Two valves in a dryer let a small stream of the dryer's circulating air through a hot desiccant bed to cool it. On each valve a short branch joins the body to the pipe for this stream.

- Datum: the valve's axis. The branch stands square to it.
- Body: a cylinder 152 mm outside and 146 mm inside, with a 38.4 mm hole for the branch.
- Flange: 8 mm thick, 38.4 mm bore, its sealing face 130 mm from the axis. Nothing may stand out of that face.
- The pipe beyond has 38 mm outside and 34 mm bore.
- Inside the body, at this height, only a 16 mm stem moves, on the axis.
- Air: up to about 270 °C and 14 kPa. The joints must not leak.
- Quantity: 50 a year.

The branch continues a 38 × 2 mm pipe, so it is cut from S235 tube of that size: it fits both 38.4 mm holes and has the pipe's bore.

A branch standing on a round body would need a saddle-shaped end. Here the tube goes through the hole instead, and a square saw cut is enough. It starts 70 mm from the axis. At the tube's flanks the body's inner wall lies at √(73² − 19²) = 70.5 mm, so even there the tube passes right through. At the other two sides it stands 3 mm into the body, where only the stem moves, far away on the axis.

The outer end stops at 128 mm, 2 mm short of the flange's face. The weld lies in that recess and the sealing face stays flat. The length is therefore 128 − 70 = 58 mm.

Pressure stresses the wall by only 0.014 × 17 ÷ 2 = 0.12 MPa.

The part in CadQuery (millimetres):

```python
"""Poppet bleed port. It lies along z; its inner end, at z = 0, is 70 mm from the valve's axis."""

import cadquery as cq

BLEED_D = 38
DUCT_T = 2
POPPET_D = 152
POPPET_T = 3
POPPET_FACE = 130

d = BLEED_D
length = POPPET_FACE - DUCT_T - POPPET_D / 2 + 2 * POPPET_T

result = cq.Workplane("XY").circle(d / 2).circle(d / 2 - DUCT_T).extrude(length)
```
